Handle tube for the left side of a two-handed bolt cutter, 10,000 a year. Distances run from the tube's upper mouth.

- Upper end: driven over a forged tang, oval, 30 × 19 mm and 80 mm long, the wide way in the plane in which the handles swing. The tang's root has a 2.5 mm radius. Two hollows in its rear side, 24 and 55 mm down, are there to lock the tube on.
- Lower end: takes a soft grip with a 30.5 mm bore, 127 mm deep, that should stretch by about 5 %.
- The middle of the grip must sit about 700 mm down.
- Load: 1060 N at the grip, in the handles' plane, with no permanent bend.
- The whole tool is carried by hand, so weight counts. It is left out in the rain.

The tube is most stressed where the tang ends, 80 mm down. The grip's middle is at 708 mm, so the moment there is 1060 N × 628 mm. An oval of 36 × 25 mm with a 3 mm wall has a modulus of 1990 mm³, which gives 335 MPa. I specify C45 tube, cold drawn and stress relieved, with a yield of 470 MPa or more. That saves the weight of a thicker wall.

Below the tang the tube is round, 32 mm across, which stretches the grip by 5 %. The oval has the same girth, 100.5 mm, so the end is pressed to shape without stretching the metal, and a 95 mm transition joins the two.

The mouth has a 2.5 mm inner radius to seat on the tang's root. Once the tube is driven home, it is swaged and punched into the two hollows, 2.5 mm deep. A gentle 1.5° bend below 325 mm brings the grip in by about 10 mm. The tube is painted with the finished handle.

CAD program (FreeCAD, mm):

```python
"""Left tube."""

import math

import FreeCAD as App
import Part
from FreeCAD import Vector

TUBE_D, OVAL_W, OVAL_T, BLEND_L = 32, 36, 25, 95
TUBE_WALL = 3
UPPER_L, BEND_ANGLE, BEND_R, LOWER_L = 325, 1.5, 300, 436.5
ROOT_R = 2.5  # of the tang, and inside the tube's mouth, which is driven home on the shoulder
TANG_L = 80
DIMPLES, DIMPLE_R, DIMPLE_DEPTH = (24, 55), 8, 2.5  # in the rear of each tube


def dimples(rear, radius):
    """The punches that dimple a tube on its side rear, +1 or -1 in Z."""
    z = rear * (OVAL_T / 2 + DIMPLE_R - DIMPLE_DEPTH)
    return [Part.makeSphere(radius, Vector(0, -y, z)) for y in DIMPLES]


def tube_leg(ring, start):
    bend = math.radians(BEND_ANGLE)
    centre, axis = Vector(-BEND_R, -UPPER_L, 0), Vector(0, 0, -1)
    down = Vector(0, start - UPPER_L, 0)

    disc = Part.Face(ring)
    bend_start = disc.translated(down)
    bend_end = bend_start.rotated(centre, axis, BEND_ANGLE)
    return [
        disc.extrude(down),
        bend_start.revolve(centre, axis, BEND_ANGLE),
        bend_end.extrude(Vector(-math.sin(bend), -math.cos(bend), 0) * LOWER_L),
    ]


def tube_body(inset):
    """The tube's outside, or its bore: oval over the tang, blending into the round."""
    r = OVAL_T / 2 - inset
    c = (OVAL_W - OVAL_T) / 2

    def point(x, z):
        return Vector(x, -TANG_L, z)

    oval = Part.Wire(
        [
            Part.Arc(point(c, -r), point(c + r, 0), point(c, r)).toShape(),
            Part.LineSegment(point(c, r), point(-c, r)).toShape(),
            Part.Arc(point(-c, r), point(-c - r, 0), point(-c, -r)).toShape(),
            Part.LineSegment(point(-c, -r), point(c, -r)).toShape(),
        ]
    )

    # The circle's seam sits 75 degrees round from +X, towards +Z
    circle = Part.makeCircle(TUBE_D / 2 - inset)
    circle = circle.rotated(Vector(0, 0, 0), Vector(0, 0, 1), 75)
    circle = circle.rotated(Vector(0, 0, 0), Vector(1, 0, 0), 90)
    ring = Part.Wire([circle.translated(Vector(0, -TANG_L - BLEND_L, 0))])

    blend = Part.makeLoft([oval, ring], True)
    tang = Part.Face(oval).extrude(Vector(0, TANG_L, 0))
    leg = tube_leg(ring, TANG_L + BLEND_L)
    return blend.multiFuse([tang] + leg)


rear = 1

bore = tube_body(TUBE_WALL).cut(dimples(rear, DIMPLE_R + TUBE_WALL))
tube = tube_body(0).cut(dimples(rear, DIMPLE_R)).cut(bore).Solids[0]
end = max(tube.Faces, key=lambda face: face.CenterOfMass.y)
mouth = min(end.Wires, key=lambda wire: wire.Length)
tube = tube.makeFillet(ROOT_R, mouth.Edges)

result = tube
Part.show(result)
```
